In each of a contactor's two poles, 250 A must pass from a moving contact bar to a flexible shunt that lies beside it. The datum is the M8 bolt that clamps the part between the bar and a steel rocker, both 20 mm wide; a spring seat's 6.06 mm shank projects 2 mm into the part 24 mm behind the bolt, and a steel bracket 32 mm wide stands on the same centre line. The shunt ends in a flat copper tube, 25 mm wide and 24 mm long, which is brazed on 38 mm to the side; its mouth faces rearward and flares from 55 mm behind the bolt. The two poles are mirror images, the part swings with the contact up to 200 times an hour, and 3,000 are made a year.

The current has to step sideways round the bracket and then run back to the tube. A flat plate can do that without a bend, and turned over it also serves the opposite pole, so one shape covers all 3,000. I laser-cut it from 3 mm copper and tin it after brazing.

A pad 22 mm wide lies under the rocker. From it an arm 29 mm wide leads to a tail 25 mm wide, the width of the tube. In the tail the density is at most 250 / (25 × 3) = 3.3 A/mm². That is high for a bar, but the path is short and the part has to move with the contact.

The tail's inner edge is 25.5 mm from the centre line, which leaves 9.5 mm to the bracket. It ends where the tube begins to flare, so it stays clear of the flared mouth. The holes are 9 mm for the bolt and 6.5 mm to clear the shank.

The part in OpenSCAD (millimetres):

```openscad
// Link. The origin is on the centre line, 53 behind the bolt; x runs forward, y toward the tube.

$fn = 96;

CONTACT_W = 20;
CONTACT_FROM = 18;
CONTACT_BOLT = 53;
LINK_T = 3;
LINK_OUT = 38;
LINK_END = -2;
ROCKER_END = 63;
SEAT_LOW = 29;
SEAT_HOLE = 6;
SLEEVE_W = 25;

function unit(v) = v / norm(v);

// Arc of radius r at corner p, between its neighbours before and after.
function corner(before, p, after, r) =
    let (
        a = unit(before - p),
        b = unit(after - p),
        half = acos(a * b) / 2,
        centre = p + unit(a + b) * r / sin(half),
        start = p + a * r / tan(half) - centre,
        from = atan2(start.y, start.x),
        sweep = sign(cross(-a, b)) * (180 - 2 * half),
        steps = ceil($fn * abs(sweep) / 360)
    )
    [for (i = [0:steps]) centre + r * [cos(from + sweep * i / steps), sin(from + sweep * i / steps)]];

// Points through [x, y] or [x, y, corner radius].
function rounded(points) =
    let (n = len(points), p = [for (q = points) [q[0], q[1]]])
    [
        for (i = [0:n - 1])
            each len(points[i]) > 2
                ? corner(p[(i + n - 1) % n], p[i], p[(i + 1) % n], points[i][2])
                : [p[i]]
    ];

// A polygon, anticlockwise, with its corner radii.
module outline(points) {
    polygon(rounded(points));
}

inner = LINK_OUT - SLEEVE_W / 2;
outer = LINK_OUT + SLEEVE_W / 2;
half = CONTACT_W / 2 + 1;

linear_extrude(LINK_T, center = true)
    difference() {
        outline([
            [CONTACT_FROM - 2, -half, 2],
            [ROCKER_END, -half, 2],
            [ROCKER_END, half, 2],
            [45, half, 1.5],
            [45, outer, 3],
            [LINK_END, outer],
            [LINK_END, inner],
            [CONTACT_FROM - 2, inner, 3]
        ]);
        translate([SEAT_LOW, 0]) circle(d = SEAT_HOLE + 0.5);
        translate([CONTACT_BOLT, 0]) circle(d = 9);
    }
```
